Design the rigid thumb of a prosthetic hand; 200 a year. From its pivot, x points away from the fingers and y toward the fingertips. Widths are measured from the right frame plate's inner face.

- Pivot: 5 mm shaft, two bronze bushes, 7 mm outside, 4 mm long. A 9.2 mm sleeve on the shaft ends 11.1 mm from the plate.
- Rubber pad, 13.8 mm wide and 10.5 mm high, centred at (11.3, 63.2). Its plane leans 37° from y toward x and faces the fingers. The opposing index pad spans 1 to 9 mm from the plate.
- Drive: a flat bar, 2 mm thick, on a 3 mm pin at (−6.5, −17.9), which reaches 3.9 mm into the thumb. It moves 15.3 mm from the plate, which limits the width.
- Gear wheel: 30.8 mm across, centred at (−26.7, −18.7), 0.7 to 3.2 mm from the plate. The drive pin swings into its circle as the hand opens.

The pad takes 50 N, or 70 N at overload, when the bar brings 230 N. The thumb swings 21°, must hook behind a glass, and wears a glove. Keep it light.

Stiffness at low weight, and no mould at 200 a year, lead to 6061, milled and anodised black.

The body is 14.6 mm wide. That carries the whole 13.8 mm pad, which covers all of the index finger's pad, and stays clear of the bar. The face toward the fingers is hollowed to a 20 mm radius below the pad, so the pad hooks behind a glass. The back curves with it, and its edges are chamfered 2.5 mm for the glove.

At the pivot a recess 4.15 mm deep lets the sleeve in from the left. The 7 mm bore runs straight through, so the right-hand bush can stand 0.45 mm proud and rub on the plate instead of the thumb.

The tail is 6 mm thick, so that it passes beside the gear wheel, and holds the drive pin in a press fit. The bar's middle runs 1.2 mm outside the thumb, so 230 N also tilts the pin: over its 3.9 mm it presses with 20 MPa on average, but with 114 MPa at the mouth of the hole. 6061-T6 yields at about 275. A pocket 12 mm deep, open toward the plate, lightens the lower half and leaves a 2.6 mm floor. It is 4.6 mm wide, which leaves a wall of 1.5 mm beside the hollow. A 6.4 mm pocket would save another 2 g, but leave only 0.6 mm there, too thin to mill cleanly at 12 mm high and easily dented by a glass.

CAD program (FreeCAD, mm):

```python
"""Thumb, drawn from its pivot. Its left face lies at z = 0, 15.15 mm from the right plate, and z runs toward that plate."""

from math import asin, atan2, cos, degrees, radians, sin
import FreeCAD as App
import Part
from FreeCAD import Vector


def polar(radius, lean):
    return Vector(radius * sin(radians(lean)), radius * cos(radians(lean)), 0)


def lean_of(vector):
    return degrees(atan2(vector.x, vector.y))


END_PLAY = 0.1
DOWEL_TIGHT = -0.02
PLATE_T = 3
LEFT_X = -15.4
FINGERS = {"little": (-39, 29), "ring": (-22, 41), "middle": (-4.5, 47), "index": (18.5, 47)}
BUSH_D = 7
LUG_W = 4.5
NOSE = 4.2
PAD_L = 10.5
THUMB_X, THUMB_W, THUMB_CHAMFER, THUMB_BOSS_R, THUMB_RECESS_R = 8.35, 14.6, 2.5, 6, 5.5
THUMB_PAD, THUMB_PAD_LEAN, THUMB_NOSE_AT = Vector(11.3, 63.2, 0), 37, 7.5
THUMB_POCKET, THUMB_POCKET_R, THUMB_POCKET_H = (Vector(5, 11, 0), Vector(16.4, 36, 0)), 2.3, 12  # leaves a wall of 1.5 beside the hollow
THUMB_BACK, THUMB_CROOK, THUMB_BEND_R, THUMB_HOOK_R = Vector(27, 44, 0), Vector(12.5, 41, 0), 20, 2  # hollow, so that its pad hooks over a glass
TAIL, TAIL_R, TAIL_T = polar(19, 200), 3.6, 6
BAR_PIN_D = 3
LUG_XS = {name: (x - LUG_W / 2, x + LUG_W / 2) for name, (x, _) in FINGERS.items()}
INSIDE_X = LEFT_X + PLATE_T


def belt(*wheels):
    """The face inside a belt laid anticlockwise round (centre, radius) pairs; a negative radius is a hollow, 0 a corner."""
    wheels = [(Vector(*centre), radius) for centre, radius in wheels]
    runs = []
    for (a, ra), (b, rb) in zip(wheels, wheels[1:] + wheels[:1]):
        out = lean_of(b - a) + 90 + degrees(asin((rb - ra) / (b - a).Length))
        runs.append((a + polar(ra, out), b + polar(rb, out), out))
    edges = []
    for (centre, radius), (_, arrive, before), (leave, end, after) in zip(wheels, runs[-1:] + runs, runs):
        if radius:
            wrap = -((before - after) % 360) if radius > 0 else (after - before) % 360
            edges.append(Part.Arc(arrive, centre + polar(radius, before + wrap / 2), leave).toShape())
        edges.append(Part.LineSegment(leave, end).toShape())
    return Part.Face(Part.Wire(edges))


def outline(*corners):
    """The face inside anticlockwise (point, fillet radius) corners."""
    points, wheels = [Vector(*point) for point, _ in corners], []
    for before, here, after, (_, radius) in zip(points[-1:] + points, points, points[1:] + points[:1], corners):
        a, b = (before - here).normalize(), (after - here).normalize()
        centre = here + (a + b).normalize() * (radius / sin(a.getAngle(b) / 2))
        wheels.append((centre, radius if b.cross(a).z > 0 else -radius))
    return belt(*wheels)


def raised(face, z):
    return face.translated(Vector(0, 0, z))


def flat_faces_edges(shape):
    return [e for e in shape.Edges if abs(e.CenterOfMass.z - THUMB_W / 2) > THUMB_W / 4]


def between(left, right):
    return right - left - 2 * END_PLAY


SLEEVE_L = between(LUG_XS["little"][1], LUG_XS["ring"][0])
THUMB_NOSE = THUMB_PAD + polar(THUMB_NOSE_AT, THUMB_PAD_LEAN)
THUMB_TIP = THUMB_NOSE + polar(NOSE + 1, 100)
THUMB_LUG_Z = INSIDE_X + 2 * SLEEVE_L + 3 * END_PLAY - THUMB_X


def thumb_crown():
    """The outline along which the thumb is faceted: back and tip."""
    heel = polar(THUMB_BOSS_R + 0.5, 115)
    low = heel + (heel - THUMB_BACK)
    return outline((low, 0), (THUMB_BACK, THUMB_BEND_R), (THUMB_TIP, 0), (THUMB_TIP + polar(45, -80), 0), ((-30, low.y), 0))


def thumb_recess():
    """Room for the brass sleeve, open toward the fingers."""
    return belt(((0, 0), THUMB_RECESS_R), ((-3 * THUMB_BOSS_R, 0), THUMB_RECESS_R + 3))


def tail_step():
    return outline(((-20, -8), 0), ((-20, -30), 0), ((10, -30), 0), ((10, -8), 0))


def thumb_pocket():
    return belt(*((centre, THUMB_POCKET_R) for centre in THUMB_POCKET))


def hole(radius, centre):
    return Part.makeCylinder(radius, THUMB_W + 2, centre - Vector(0, 0, 1))


hook = THUMB_PAD - polar(PAD_L / 2, THUMB_PAD_LEAN) + polar(THUMB_HOOK_R, THUMB_PAD_LEAN + 90)
past = THUMB_NOSE + polar(8, THUMB_PAD_LEAN)
up = Vector(0, 0, THUMB_W)

thumb = thumb_crown().extrude(up)
thumb = thumb.makeChamfer(THUMB_CHAMFER, flat_faces_edges(thumb))
side = belt(
    (TAIL, TAIL_R),
    ((20, -2), 0),
    ((40, past.y), 0),
    (past, 0),
    (hook, THUMB_HOOK_R),
    (THUMB_CROOK - Vector(THUMB_BEND_R, 0, 0), -THUMB_BEND_R),
    ((0, 0), THUMB_BOSS_R),
)
thumb = thumb.common(side.extrude(up))
thumb = thumb.cut(thumb_recess().extrude(Vector(0, 0, THUMB_LUG_Z)))
thumb = thumb.cut(raised(tail_step(), TAIL_T).extrude(up))
thumb = thumb.cut(raised(thumb_pocket(), THUMB_W).extrude(Vector(0, 0, -THUMB_POCKET_H)))
thumb = thumb.cut(hole(BUSH_D / 2, Vector(0, 0, 0)))
thumb = thumb.cut(hole((BAR_PIN_D + DOWEL_TIGHT) / 2, TAIL))

result = thumb.removeSplitter()
Part.show(result)
```
